Two M5 screws lock the tilting base of a jig saw. They pull this plate up against the inside of a curved steel saddle, and so press the saddle against the housing.

Measured back from the front screw:
- the second screw is at 23.7 mm;
- the saddle runs from -17 to 38 mm, with an inside radius of 22 mm about the tilt axis;
- the screws pass through saddle slots that follow the curve, at -5.5 to 10.5 and 21 to 29 mm;
- the saddle may also stand 2.5 mm further forward, and tilts 45° each way.

The heads bear on 9.2 mm lock washers under the plate. Each screw pulls with 2 kN. The plate lies in sawdust and damp. 100,000 a year are needed.

The front slot decides the strength: the plate must bridge its 16 mm with a screw near the middle. That bends it with 2,000 x 16 / 4 = 8,000 N·mm. With the screw hole taken out, the curved section, 14 mm wide and 3 mm thick, has about 10 mm³, so the stress is near 800 MPa. Soft steel would yield. I use C45 hardened to 42 HRC, which holds over 1,000 MPa.

The plate is 48 mm long, from -12 to 36 mm, so it bears on the saddle beyond both slots. It is blanked, pierced with two 5.5 mm holes and formed to a curve in the press.

Its outer radius is 21.8 mm, a little tighter than the saddle's 22. As drawn it therefore touches along its middle, in line with the screws, but its edges stand off by only 0.01 mm. Pressing and hardening don't hold that, so some plates will ride on their edges. These clamp too, since the screws pull midway between the edges.

Zinc plating protects it, and baking afterwards guards the hard steel against hydrogen cracks.

The model, in FreeCAD:

```python
"""Clamp plate. x runs back, with the front screw at x = 90; z points up, with the tilt axis at z = 3."""

import FreeCAD as App
import Part
from FreeCAD import Vector

BEVEL_Z = 3
SADDLE_R = 24
SADDLE_T = 2
SOLE_SCREWS = (90, 113.7)
CLAMP_X = (78, 126)
CLAMP_HALF = 7
CLAMP_T = 3

CLAMP_R = SADDLE_R - SADDLE_T
CROWN_R, CROWN_Z = CLAMP_R - 0.2, BEVEL_Z + 0.2  # the clamp plate is a little rounder than the saddle, and bears along its middle

length = CLAMP_X[1] - CLAMP_X[0]

blank = Part.makeBox(length, 2 * CLAMP_HALF, 15, Vector(CLAMP_X[0], -CLAMP_HALF, 15))
screws = [Part.makeCylinder(5.5 / 2, 15, Vector(x, 0, 15)) for x in SOLE_SCREWS]

# the cylinders run forward from the back end, which puts their seams at the bottom, clear of the plate
back, forward = Vector(CLAMP_X[1], 0, CROWN_Z), Vector(-1, 0, 0)
outer = Part.makeCylinder(CROWN_R, length, back, forward)
inner = Part.makeCylinder(CROWN_R - CLAMP_T, length, back, forward)

result = blank.common(outer).cut(inner).cut(screws)
Part.show(result)
```
